- Shelf outside the end of an electrophoresis tank. It holds a removable electrode in place, and either of two electrodes must fit.
- Datum: outer face of the tank's end (x = 0), tank centre line (y = 0), underside of the electrode's bar (z = 0).
- Tank end: flat face across y = ±135. Near the terminal it reaches up to z = −0.5.
- Electrode bar: 270 mm long, from x = 0.5 to 21.5.
- Terminal cap: 15.7 mm diameter, hangs 24 mm below the bar at (11, 110) and locates it.
- Clamping post: M5 × 0.8 stud reaching z = −8, at (11, 77) for one electrode and (11, 67) for the other. Done up by hand.
- Lid skirt: inner face at x = 26.
- Load: 100 N down on the post.
- Splashes of salt buffer; wiped with dilute bleach.
- Quantity: 600 a year.

Since either electrode may be fitted, the ledge has both M5 threads, 10 mm apart, and one plain hole for the cap. The electrode that is fitted uses the thread under its own hole.

It is a 22 × 270 mm bar routed from 8 mm cast acrylic, then drilled and tapped, and cemented to the tank's end. The width supports the whole bar, stays 4 mm inside the skirt and leaves 3 mm of wall on each side of the 16 mm cap hole. That hole gives the cap 0.15 mm of clearance all round, so it locates the electrode but still lifts out.

The 8 mm thickness uses the full length of the stud. With 100 N at 11 mm from the tank, and only 50 mm of ledge counted, the stress is 1,100 / 533 = 2.1 MPa.

The model, in build123d:

```python
"""Ledge. Takes either electrode, so the colour of bar and lead agree whichever way they are refitted.

The origin is at mid-width on the underside: (11, 0, -8) from the brief's datum, with the axes the same way.
"""

from build123d import *

THICK = 8
TANK_W = 270
LEDGE_W = 22
PIN_Y = 110
POST_YS = [77, 67]  # black, red: the key, by which a reversed lid stands on both posts with neither contact made
POST_M = 5
CAP_HOLE = 16

with BuildPart() as ledge:
    with BuildSketch():
        Rectangle(LEDGE_W, TANK_W)
    extrude(amount=THICK)
    with Locations((0, PIN_Y)):
        Hole(CAP_HOLE / 2)
    with Locations([(0, y) for y in POST_YS]):
        Hole(POST_M / 2)

result = ledge.part
```
